- Carries a toy robot's 8 g head, turns it, and leads two thin wires and a 3 mm LED (3.8 mm over its rim) up into it.
- Datum: the neck's upright axis and the torso's top face.
- Torso: a wall from 0 to 2.5 mm below the face, with an 8.3 mm hole. It closes round the post from front and back. Below it two fixed stops stand a quarter turn apart, 5.9 to 8.5 mm from the axis. Their facing sides lie straight to the left of the axis and straight behind it.
- Head: also closes from front and back. Its 1.5 mm floor lies 0.25 mm above the face and must turn with the post.
- Gearbox: a 7.6 mm socket opens 5.35 mm below the face and should hold the head upright until the torso is closed.
- Drive: a fork with a 2.7 mm gap, 27.9 mm below the face, 13.4 mm to the right and 7.75 mm ahead of the axis. It moves 3 mm forward and back.
- A child will force the head round. It must stop at 15 degrees each way without damage.

Since torso and head both close round the post, two 11 mm flanges can trap it with no fastener. Between them it is 7.9 mm across. An 8 by 12 mm block fills a notch in the head's floor and turns the head. The 4.4 mm bore passes the LED with its leads already soldered on.

A lug 60 degrees wide works between stops 90 degrees apart, which leaves 15 degrees each way. Beyond that, a forced head loads the lug and not the drive.

Up to the stops, the drive has to give when the head is forced. Its finger is therefore slender: an arm 1.7 mm square, then a 2 mm shank about 20 mm long. I estimate that it yields roughly 6 mm per newton, which is to be tested. The tip thickens to 2.4 mm, for 0.3 mm of play in the fork. Acetal stands this bending and slides well on the torso.

A 7 mm spigot, 1.2 mm long, stands in the gearbox's socket during assembly. The mould opens across the axis, since the flanges bar the other way. It parts in the plane of axis and finger, with a step of 3.2 mm to the corners of the block, and one side core draws the bore.

The part in build123d (millimetres):

```python
"""Neck post. Drawn with the neck's axis along Y, the torso's top face at Y = 154.4, and its finger along X.

In the robot the finger is turned to FINGER_ANGLE, counted from the robot's left by way of its back.
Its spigot stands in the socket on the gearbox until the torso is closed.
"""

import math
from build123d import *

NECK_SEAT = 154.4
WALL = 1.5
CORE_DRAFT = math.tan(math.radians(0.7))
LEAD_IN = 0.3


def polar(radius, angle, centre=(0, 0)):
    return centre[0] + radius * math.cos(math.radians(angle)), centre[1] + radius * math.sin(math.radians(angle))


def bearing(a, b):
    """The angle of the line from a to b."""
    return math.degrees(math.atan2(b[1] - a[1], b[0] - a[0]))


def swung(point, about, angle):
    return polar(math.dist(point, about), bearing(about, point) + angle, about)


def rect(x0, x1, y0, y1):
    return [(x0, y0), (x1, y0), (x1, y1), (x0, y1)]


def strip(a, b, width):
    """The outline of a straight band from a to b."""
    across = bearing(a, b) + 90
    return [polar(-width / 2, across, a), polar(-width / 2, across, b), polar(width / 2, across, b), polar(width / 2, across, a)]


def outline(points, radius=0, z=0):
    """A closed polygon at height z, its corners rounded as far as its sides allow."""
    points = [Vector(x, y, z) for x, y in points]
    if not radius:
        return Wire.make_polygon(points)
    arcs = []
    for a, b, c in zip(points[-1:] + points[:-1], points, points[1:] + points[:1]):
        u, v = (a - b).normalized(), (c - b).normalized()
        reach = min(radius / math.tan(math.radians(u.get_angle(v) / 2)), 0.45 * (a - b).length, 0.45 * (c - b).length)
        arcs.append(Edge.make_tangent_arc(b + u * reach, -u, b + v * reach))
    return Wire([edge for arc, after in zip(arcs, arcs[1:] + arcs[:1]) for edge in (arc, Edge.make_line(arc @ 1, after @ 0))])


def prism(points, z0, z1, radius=0, on=Plane.XY):
    return Solid.extrude(on * Face(outline(points, radius, z0)), on.z_dir * (z1 - z0))


def upright(points, low, high):
    """An upright prism on a piece that is drawn from the front, from its plan on the floor."""
    return prism(points, low, high, on=Plane((0, 0, 0), x_dir=(1, 0, 0), z_dir=(0, 1, 0)))


def turned(profile, axis="Z", at=(0, 0, 0), radius=0, arc=360):
    """A body of revolution from (radius, place along the axis) points. About X or Y, an arc of 180 gives the half above the seam."""
    (r0, s0), (r1, s1) = profile[0], profile[-1]
    lean = math.copysign(CORE_DRAFT, s1 - s0) * (axis != "Z")  # ends that lie along the pull have draft
    points = [(0, s0 - lean * r0), *profile, (0, s1 + lean * r1)]
    section = Face(Wire.make_polygon([(r, s, 0) for r, s in points]))
    if radius:
        section = section.fillet_2d(radius, [v for v in section.vertices() if v.X > 1e-6])
    body = Solid.revolve(section, arc, Axis((0, 0, 0), (0, -1, 0)))
    return Pos(at) * {"X": Rot(0, 0, -90), "Y": Rot(0, 0, 0), "Z": Rot(90, 0, 0)}[axis] * body


NECK_D = 8
NECK_FLOOR = 151.9
NECK_SWING = 15
NECK_STOP = (5.9, 8.5)
RUN = 0.3  # play of moulded bearings
HEAD_FOOT = NECK_SEAT + 0.25
NECK_KEY_W, NECK_KEY_L = 8, 12  # its flanks lie square to the head's seam, so that a twist doesn't wedge the halves apart
NECK_BORE = 4.4  # lets the eye's LED through
NECK_FLANGE_D, NECK_FLANGE_T, NECK_SPIGOT_D, NECK_SPIGOT_L = 11, 2.5, 7, 1.2
NECK_POST_LOW, NECK_KEY, NECK_CAP = NECK_FLOOR - RUN / 2 - NECK_FLANGE_T, (NECK_SEAT + 0.1, 157.6), HEAD_FOOT + WALL + 0.25
FINGER_RADIUS, FINGER_ANGLE, FINGER_D, FINGER_END = 15.5, 210, 2.4, 124.3
FINGER_ARM = ((4, 150.4), (FINGER_RADIUS + 1.2, 148.7))
FINGER_ARM_T, FINGER_SHANK_D, FINGER_TIP_L = 1.7, 2, 3.8  # slender, so that they spring when a hand turns the head to its stops


def neck_bore():
    return turned([(NECK_BORE / 2, NECK_POST_LOW - 4), (NECK_BORE / 2 + 0.2, NECK_SEAT + 10)], "Y")


def neck_key():
    """The key's plan, on the neck post."""
    return [swung(corner, (0, 0), -FINGER_ANGLE) for corner in rect(-NECK_KEY_W / 2, NECK_KEY_W / 2, -NECK_KEY_L / 2, NECK_KEY_L / 2)]


flange, low, top, spigot = NECK_FLANGE_D / 2, NECK_POST_LOW, NECK_POST_LOW + NECK_FLANGE_T, NECK_SPIGOT_D / 2
lug = [(0, 0), *[polar(2 * NECK_STOP[1], angle - FINGER_ANGLE) for angle in (NECK_SWING, 90 - NECK_SWING)]]
tip, shank = FINGER_D / 2, FINGER_SHANK_D / 2
with BuildPart() as post:
    add(turned([(spigot - LEAD_IN, low - NECK_SPIGOT_L), (spigot, low - NECK_SPIGOT_L + LEAD_IN), (spigot, low), (flange, low + 0.05),
                (flange, top - 0.04), (NECK_D / 2 - 0.05, top), (NECK_D / 2 - 0.05, NECK_CAP), (flange, NECK_CAP + 0.04),
                (flange, NECK_KEY[1] + 0.3)], "Y"))
    add(upright(neck_key(), *NECK_KEY))
    add(turned([(spigot, low + 0.08), (NECK_STOP[1], low + 0.2), (NECK_STOP[1], top - 0.15), (spigot, top - 0.05)], "Y") & upright(lug, low, top))
    add(prism(strip(*FINGER_ARM, FINGER_ARM_T), -FINGER_ARM_T / 2, FINGER_ARM_T / 2))
    add(turned([(tip - 0.4, FINGER_END), (tip, FINGER_END + 0.6), (tip, FINGER_END + FINGER_TIP_L), (shank, FINGER_END + FINGER_TIP_L + 1),
                (shank, FINGER_ARM[1][1] + 0.6)], "Y", (FINGER_RADIUS, 0, 0)))
    add(neck_bore(), mode=Mode.SUBTRACT)

result = post.part
```
